Body of a sealed air gripper; 300 a year. Datum: midway between the two jaw shafts; x rearward, y along the shafts, z across them.

- Shafts at z ±40, in bushes 28 mm across with flanges 33 x 2, outer faces at y ±30.85
- Levers 36 wide, pins 40 long; levers sweep 37 mm round the shafts
- Crosshead 59 wide, guided sideways once its rear edge passes x = 15; it stops at 31.9
- Gland spigot 26 x 6, flange seat at x = 38.5
- 55 mm piston, 6.5 bar; cover flange 60 x 58 x 4, spigot 56, seat x = 134.8, M4 on 49 x 45
- Nose plate at x = -32: M4 at z ±12, ±34, y ±26.5; 4 mm dowels at z = 0
- Side plate: M10 on 32 x 80, dowels 8 H7 at z ±40, centred x = 89
- Rear plate: M8 on 44 x 78, sleeves 12 H7
- G1/8 ports on top at x = 61 and 127.5
- Switch bracket: M3 at x 35.5 ±3.75, z ±34
- Jaw forks 64 apart inside
- Coolant, chips, -10 to 90 °C

Cylinder, shaft seats and guides must stay true to each other, so one block carries them all. It is milled from 7075-T6 billet; 300 a year does not pay for a casting tool, and billet has no pores to leak. The bore is honed and everything is hard anodised against wear.

The forks allow 64 mm, so the body is 63 thick. That leaves about 4 mm beside the 55 mm bore and 3.5 mm at its rear mouth: 0.65 × 28 / 3.5 = 5.2 MPa at 6.5 bar. The head is 128 high for the levers; behind it 45° slopes drop to 100 to save mass.

The lever room is 41 wide, which traps the 40 mm pins. Two rails, each 14 wide, stand in it 59.06 apart to guide the crosshead, with deeper pockets beside them for the lever cheeks.

The rear feed enters a 56 mm mouth, clear of the honed bore. Ramps of 14° let the large O-rings slide in uncut.

The part in FreeCAD (millimetres):

```python
"""Housing."""

import math
import FreeCAD as App
import Part
from FreeCAD import Vector

BREAK = 0.4  # broken edge
FINE_BREAK = 0.2  # at counterbores and at the seam of the nose
LEAD = 0.5  # lead-in chamfer
CORE = {3: 2.5, 4: 3.3, 5: 4.2, 8: 6.8, 10: 8.5}
THICK = 63
BODY_W = 100
HEAD_W = 128
NOSE_X = -32
HEAD_X = 29
REAR_X = 139
HEAD_R = 4
BLEND_R, CREST_R = 16, 1.5
SLOPE_X = HEAD_X + (HEAD_W - BODY_W) / 2
SHAFT_Z = 40  # each shaft from the piston's axis
MOUNT_X, MOUNT_DX, MOUNT_DZ = 89, 32, 80
MOUNT_M = 10
MOUNT_TAP = 20
MOUNT_SINK_D = 15
MOUNT_SINK = 12
LOCATE_D = 8
LOCATE_DEEP = 12
LABEL_L, LABEL_W, LABEL_R = 38, 13, 2.5
BADGE_X, BADGE_L, BADGE_W = 12, 43, 14
RECESS, RECESS_SLOPE = 0.2, 45  # the sloped wall leaves no square edge
FOOT_DY, FOOT_DZ, FOOT_M, FOOT_TAP, FOOT_DRILL = 44, 78, 8, 16, 20
SLEEVE_D, SLEEVE_DEEP = 12, 2.5
PORT_D = 9.73
PORT_CORE = 8.8
PORT_TAP, PORT_DEEP = 8, 11
PORTS = [(61, 10), (127.5, -10)]  # x, y: closing, opening
FEED_D = 3
ROOM_W = 41
ROOM_H, ROOM_R, ROOM_X = 119, 6.5, 20
WELL_H, WELL_X = 100, 32.5
CROSS_W = 59
RAIL_PLAY = 0.06  # the hard coat takes 0.025 of it; the crosshead is ground to the measured gap
RAIL_W, RAIL_X, RAIL_Z = 14, 12, 42
RAIL_GAP = CROSS_W + RAIL_PLAY
CHEEK_ROOM = (ROOM_W - RAIL_W) / 2
BORE = 55
FLOOR_X = 38.5
MOUTH_D, MOUTH_X = 56, 125.5
RAMP_L, RAMP_RISE = 2, 0.5
COVER_Z, COVER_Y, COVER_R, COVER_T = 60, 58, 6, 4
COVER_PLAY = 0.2
COVER_X = REAR_X - COVER_T - COVER_PLAY
COVER_RECESS = (COVER_Z + 2 * COVER_PLAY, COVER_Y + 2 * COVER_PLAY, COVER_R + COVER_PLAY)
COVER_M = 4
COVER_SCREW_DZ = 49
COVER_SCREW_DY = 45
COVER_TAP, COVER_DRILL = 10, 12.5
GLAND_D = 26
GLAND_SPIGOT = FLOOR_X - WELL_X
BUSH_D = 28
BUSH_SINK_D, BUSH_SINK, BUSH_LEAD = 34, 2.65, 0.8
NOSE_M = 4
NOSE_TAP, NOSE_DRILL, NOSE_Y = 11, 13.5, 26.5
NOSE_SCREWS = [(z, y) for z in (-34, -12, 12, 34) for y in (-NOSE_Y, NOSE_Y)]  # a driver reaches them between the closed jaws
NOSE_DOWELS = [(0, -NOSE_Y), (0, NOSE_Y)]
DOWEL_SEAT_D = 3.98
DOWEL_IN = 6
BRACKET_X, BRACKET_Z = 35.5, 40.7
BRACKET_M, BRACKET_PITCH, BRACKET_ROW = 3, 7.5, 6.7
BRACKET_TAP, BRACKET_DRILL = 6.5, 8.5
BRACKET_HOLES = [(BRACKET_X + a * BRACKET_PITCH / 2, b * (BRACKET_Z - BRACKET_ROW)) for a in (-1, 1) for b in (-1, 1)]

X, Y, Z = Vector(1, 0, 0), Vector(0, 1, 0), Vector(0, 0, 1)


def seat(at, way, d, depth, lead=BREAK):
    """A hole with a chamfered mouth, from a point into the material."""
    hole = Part.makeCylinder(d / 2, depth, at, way)
    return hole.fuse(Part.makeCone(d / 2 + lead, d / 2, lead, at, way))


def tapped(at, way, m, depth, drilled):
    return seat(at, way, m, depth, 0.05 * m).fuse(Part.makeCylinder(CORE[m] / 2, drilled, at, way))


def grid(dx, dy):
    """The four corners of a rectangle round the origin."""
    return [(a * dx / 2, b * dy / 2) for a in (-1, 1) for b in (-1, 1)]


def rounded_block(x1, x2, dz, dy, r):
    """A block along the piston's axis with its four long edges rounded."""
    block = Part.makeBox(x2 - x1, dy, dz, Vector(x1, -dy / 2, -dz / 2))
    return block.makeFillet(r, [e for e in block.Edges if abs(e.Vertexes[0].X - e.Vertexes[1].X) > 0.01])


def label_outline(depth):
    inset = depth * math.tan(math.radians(RECESS_SLOPE))
    a, b, r = LABEL_W / 2 - inset, LABEL_L / 2 - inset, LABEL_R - inset
    k = r * (1 - math.sqrt(0.5))

    def at(x, z):
        return Vector(MOUNT_X + x, -THICK / 2 + depth, z)

    return Part.Wire([
        Part.LineSegment(at(r - a, -b), at(a - r, -b)).toShape(),
        Part.Arc(at(a - r, -b), at(a - k, k - b), at(a, r - b)).toShape(),
        Part.LineSegment(at(a, r - b), at(a, b - r)).toShape(),
        Part.Arc(at(a, b - r), at(a - k, b - k), at(a - r, b)).toShape(),
        Part.LineSegment(at(a - r, b), at(r - a, b)).toShape(),
        Part.Arc(at(r - a, b), at(k - a, b - k), at(-a, b - r)).toShape(),
        Part.LineSegment(at(-a, b - r), at(-a, r - b)).toShape(),
        Part.Arc(at(-a, r - b), at(k - a, k - b), at(r - a, -b)).toShape(),
    ])


def badge_outline(depth):
    inset = depth * math.tan(math.radians(RECESS_SLOPE))
    r, b = BADGE_W / 2 - inset, BADGE_L / 2 - inset

    def at(x, z):
        return Vector(BADGE_X + x, THICK / 2 - depth, z)

    return Part.Wire([
        Part.LineSegment(at(r, r - b), at(r, b - r)).toShape(),
        Part.Arc(at(r, b - r), at(0, b), at(-r, b - r)).toShape(),
        Part.LineSegment(at(-r, b - r), at(-r, r - b)).toShape(),
        Part.Arc(at(-r, r - b), at(0, -b), at(r, r - b)).toShape(),
    ])


def housing_blank():
    half = [(NOSE_X, HEAD_W / 2), (HEAD_X, HEAD_W / 2), (SLOPE_X, BODY_W / 2),
            (REAR_X - LEAD, BODY_W / 2), (REAR_X, BODY_W / 2 - LEAD)]
    outline = half + [(x, -z) for x, z in reversed(half)] + half[:1]
    face = Part.Face(Part.makePolygon([Vector(x, -THICK / 2, z) for x, z in outline]))
    blank = face.extrude(Y * THICK)
    blank = blank.makeFillet(BLEND_R, [e for e in blank.Edges if abs(e.CenterOfMass.x - SLOPE_X) < 0.01])
    return blank.makeFillet(CREST_R, [e for e in blank.Edges if abs(e.CenterOfMass.x - HEAD_X) < 0.01])


housing = housing_blank()
housing = housing.makeChamfer(BREAK, [e for e in housing.Edges
                                      if abs(e.CenterOfMass.y) > THICK / 2 - 0.01 and e.CenterOfMass.x > NOSE_X + 1])
housing = housing.common(rounded_block(NOSE_X, REAR_X, HEAD_W, THICK, HEAD_R)).removeSplitter()
housing = housing.makeChamfer(FINE_BREAK, [e for e in housing.Edges if e.CenterOfMass.x < NOSE_X + 0.01])

# lever room, in three depths round the rails
room = rounded_block(NOSE_X, ROOM_X, ROOM_H, ROOM_W, ROOM_R)
room = room.cut(Part.makeBox(ROOM_X - RAIL_X, RAIL_W, 2 * RAIL_Z, Vector(RAIL_X, -RAIL_W / 2, -RAIL_Z)))
cheek = rounded_block(RAIL_X, WELL_X, WELL_H, CHEEK_ROOM, ROOM_R)
cheek_y = (ROOM_W - CHEEK_ROOM) / 2
gap = Part.makeBox(WELL_X - RAIL_X, ROOM_W, RAIL_GAP, Vector(RAIL_X, -ROOM_W / 2, -RAIL_GAP / 2))
room = room.multiFuse([cheek.translated(Y * -cheek_y), cheek.translated(Y * cheek_y), gap]).removeSplitter()
housing = housing.cut(room)
housing = housing.makeChamfer(LEAD, [e for e in housing.Edges
                                     if abs(e.CenterOfMass.x - RAIL_X) < 0.01
                                     and abs(2 * abs(e.CenterOfMass.z) - RAIL_GAP) < 0.01])
holes = [tapped(Vector(NOSE_X, y, z), X, NOSE_M, NOSE_TAP, NOSE_DRILL) for z, y in NOSE_SCREWS]
holes += [seat(Vector(NOSE_X, y, z), X, DOWEL_SEAT_D, DOWEL_IN + 1, 0.3) for z, y in NOSE_DOWELS]
housing = housing.cut(holes)

# cylinder, with the seats of cover and gland
profile = [(FLOOR_X, 0), (FLOOR_X, BORE / 2), (MOUTH_X - RAMP_L, BORE / 2), (MOUTH_X, MOUTH_D / 2), (COVER_X - RAMP_L, MOUTH_D / 2),
           (COVER_X, MOUTH_D / 2 + RAMP_RISE), (COVER_X, 0), (FLOOR_X, 0)]
bore = Part.Face(Part.makePolygon([Vector(x, y, 0) for x, y in profile])).revolve(Vector(0, 0, 0), X, 360)
housing = housing.cut(bore)
housing = housing.cut(rounded_block(COVER_X, REAR_X, *COVER_RECESS))
housing = housing.makeChamfer(BREAK, [e for e in housing.Edges
                                      if e.CenterOfMass.x > REAR_X - 0.01
                                      and abs(e.CenterOfMass.z) < COVER_RECESS[0] / 2 + 0.01
                                      and abs(e.CenterOfMass.y) < COVER_RECESS[1] / 2 + 0.01])
holes = [tapped(Vector(COVER_X, y, z), -X, COVER_M, COVER_TAP, COVER_DRILL) for z, y in grid(COVER_SCREW_DZ, COVER_SCREW_DY)]
holes.append(seat(Vector(FLOOR_X, 0, 0), -X, GLAND_D, GLAND_SPIGOT, LEAD))
housing = housing.cut(holes)
for z, y in grid(FOOT_DZ, FOOT_DY):
    housing = housing.cut(seat(Vector(REAR_X, y, z), -X, SLEEVE_D, SLEEVE_DEEP))
    housing = housing.cut(tapped(Vector(REAR_X - SLEEVE_DEEP, y, z), -X, FOOT_M, FOOT_TAP - SLEEVE_DEEP, FOOT_DRILL - SLEEVE_DEEP))

# bush seats, and the threads and counterbores of the broad faces
for z in (-SHAFT_Z, SHAFT_Z):
    housing = housing.cut(Part.makeCylinder(BUSH_D / 2, THICK, Vector(0, -THICK / 2, z), Y))
    for side in (-1, 1):
        housing = housing.cut(seat(Vector(0, side * THICK / 2, z), Y * -side, BUSH_SINK_D, BUSH_SINK))
        housing = housing.cut(Part.makeCone(BUSH_D / 2 + BUSH_LEAD, BUSH_D / 2, BUSH_LEAD,
                                            Vector(0, side * (THICK / 2 - BUSH_SINK), z), Y * -side))
for x, z in grid(MOUNT_DX, MOUNT_DZ):
    housing = housing.cut(tapped(Vector(MOUNT_X + x, -THICK / 2, z), Y, MOUNT_M, MOUNT_TAP, THICK))
    housing = housing.cut(seat(Vector(MOUNT_X + x, THICK / 2, z), -Y, MOUNT_SINK_D, MOUNT_SINK, FINE_BREAK))
holes = [seat(Vector(MOUNT_X, -THICK / 2, z), Y, LOCATE_D, LOCATE_DEEP) for z in (-MOUNT_DZ / 2, MOUNT_DZ / 2)]
holes += [tapped(Vector(x, THICK / 2, z), -Y, BRACKET_M, BRACKET_TAP, BRACKET_DRILL) for x, z in BRACKET_HOLES]
housing = housing.cut(holes)
housing = housing.cut(Part.makeLoft([label_outline(0), label_outline(RECESS)], True, True))
housing = housing.cut(Part.makeLoft([badge_outline(0), badge_outline(RECESS)], True, True))

# air ports
for x, y in PORTS:
    mouth = Vector(x, y, BODY_W / 2)
    housing = housing.cut(seat(mouth, -Z, PORT_D, PORT_TAP, 0.2))
    housing = housing.cut(Part.makeCylinder(PORT_CORE / 2, PORT_DEEP, mouth, -Z))
    housing = housing.cut(Part.makeCylinder(FEED_D / 2, (BODY_W - BORE) / 2 + 4, mouth, -Z))

result = housing.removeSplitter()
Part.show(result)
```
